- In a robot's wrist, bevel gears push a shaft's bearing backward. This part stops the bearing by passing the push to the reducer behind it.
- Datum: rear face of the bearing's outer ring (6909, 45 × 68 × 12). Distances run backward.
- In front of that bearing: a 48 mm spacer and a second 6909, which rests on a shoulder of the casting.
- Wrist casting round the part: Ø68 bore from 0 to 8, cored Ø71 hole to 69, Ø78 recess from 69 to 73.
- Reducer: flat face at 73, with a Ø70.1 hole in its middle, chamfered to Ø72.1 at the face.
- Inside the part a shaft turns: Ø55 over the first 6 mm, where a shim and circlip sit, then Ø32.
- Axial load: 840 N at peak. The part does not turn against the casting, the ring or the reducer.
- Surroundings: grease, closed to the outside.
- The bearing must not be squeezed when the reducer is bolted on.
- Yearly need: 300.

The reducer's 70.1 mm hole is wider than the bearing bore, so a straight tube that fits the bore would slip into the reducer. The tube therefore has a flange at the rear, 77.8 mm across and 3.9 mm thick. Between its own chamfer and the hole's it bears on a ring 2.15 mm wide, and it lies in the 4 mm recess.

The front is 67.8 mm outside and enters the 68 mm bore behind the bearing. The bore is 60 mm, which clears the turning shim by 2.5 mm a side and leaves a ring that meets only the outer race.

The tube is turned 73.45 mm long, and each one is then faced at the front to its own measured space less 0.05 mm, which is 72.95 mm in a 73 mm space. That 0.05 mm keeps the bolted reducer from squeezing the bearing, and is all the end play the tube adds. A fixed length of 72.95 mm cannot ensure it: each of the two bearings may be 0.12 mm narrow, which lets the play grow to 0.29 mm, and a casting 0.05 mm too shallow uses up the gap.

The space is measured before the reducer goes on, from the face that it seats on to the bearing's outer ring, with both bearings pushed forward against the shoulder. Two narrow bearings make it 73.24 mm and the tube 73.19 mm, so 0.26 mm of the extra length is left for a casting cut too deep and for the play inside the bearings. Facing takes most of the front's 0.7 mm chamfers, so its edges are broken again and the tube is washed. The bare end lies in grease. The tube stays with its wrist: new bearings may be wider, so whoever changes them measures again, and faces the tube or takes a new one. The section is 783 mm², so 840 N gives 1.1 MPa. C45 hollow bar, turned and blackened, is enough.

The part in build123d (millimetres):

```python
"""Thrust tube. z = 0 is the wrist centre and z runs forward: the bearing's rear face, the brief's datum, lies at z = -130, and the reducer's face at z = -203."""

import math
from typing import NamedTuple
from build123d import *

FOREARM = 1225
BEARINGS = {"6010": (50, 80, 16, 260), "6202": (15, 35, 11, 45), "6203": (17, 40, 12, 65), "6205": (25, 52, 15, 130), "6207": (35, 72, 17, 290),
            "6802": (15, 24, 5, 7), "6806": (30, 42, 7, 26), "6807": (35, 47, 7, 30), "6812": (60, 78, 10, 105), "6902": (15, 28, 7, 16), "6909": (45, 68, 12, 130)}


def bends(corners):
    """For each corner (u, v, radius) of an outline: where its arc begins, its middle and its end."""
    points = [Vector(c[0], c[1]) for c in corners]
    for k, corner in enumerate(corners):
        here, radius = points[k], corner[2] if len(corner) > 2 else 0
        back, ahead = (points[k - 1] - here).normalized(), (points[(k + 1) % len(points)] - here).normalized()
        half = math.acos(max(-1, min(1, back.dot(ahead)))) / 2
        if radius:
            reach = radius / math.tan(half)
            yield here + back * reach, here + (back + ahead).normalized() * (radius / math.sin(half) - radius), here + ahead * reach
        else:
            yield here, None, here


def anticlockwise(corners):
    return corners if sum(a[0] * b[1] - a[1] * b[0] for a, b in zip(corners, [*corners[1:], corners[0]])) > 0 else corners[::-1]


def outline(corners):
    """A sketch face from corners (u, v) or (u, v, radius)."""
    arcs, edges = list(bends(anticlockwise(corners))), []
    for (start, middle, end), following in zip(arcs, arcs[1:] + arcs[:1]):
        if middle is not None:
            edges.append(Edge.make_three_point_arc(start, middle, end))
        if (following[0] - end).length > 1e-6:
            edges.append(Edge.make_line(end, following[0]))
    return Face(Wire(edges))


def steps(start, *lengths):
    """The line of a turned piece from (diameter, up to) pairs."""
    line = []
    for d, end in lengths:
        line += [(d, start), (d, end)]
        start = end
    return line


class Turned(NamedTuple):
    """A turned piece: its outside and its bore as (diameter, z) from bottom to top. Square outer corners are chamfered, except at the levels in plain."""
    outside: list
    inside: list = ()
    chamfer: float = 0.5
    plain: tuple = ()

    def line(self, bore=False):
        points, side = (self.inside, -1) if bore else (self.outside, 1)
        far = 9999 if bore else 0
        points, out = [(far, points[0][1]), *points, (far, points[-1][1])], []
        for a, b, c in zip(points, points[1:], points[2:]):
            size = min(self.chamfer, abs(a[0] - c[0]) / 5)
            if b[1] in self.plain:
                out.append(b)
            elif a[1] == b[1] and b[0] == c[0] and side * (b[0] - a[0]) > 0.4:
                out += [(b[0] - 2 * side * size, b[1]), (b[0], b[1] + size)]
            elif a[0] == b[0] and b[1] == c[1] and side * (b[0] - c[0]) > 0.4:
                out += [(b[0], b[1] - size), (b[0] - 2 * side * size, b[1])]
            else:
                out.append(b)
        return out

    def section(self):
        outside = self.line()
        inside = self.line(True) if self.inside else [(0, outside[0][1]), (0, outside[-1][1])]
        return Plane.XZ * outline([(d / 2, z) for d, z in outside + inside[::-1]])


R_FACE = FOREARM - 203  # the roll reducer's output face
QUILL_BEARINGS = (58, 118)
QUILL_END = QUILL_BEARINGS[1] + BEARINGS["6909"][2]
FACING_STOCK = 0.5  # at the front, where each tube is faced to its own measured space less 0.05; drawn before facing
TUBE_FRONT = -QUILL_END - 0.05 + FACING_STOCK
THRUST_TUBE = Turned(steps(R_FACE - FOREARM, (77.8, R_FACE - FOREARM + 3.9), (67.8, TUBE_FRONT)), steps(R_FACE - FOREARM, (60, TUBE_FRONT)), 0.7)

with BuildPart() as piece:
    revolve(THRUST_TUBE.section(), Axis.Z)

result = piece.part
```
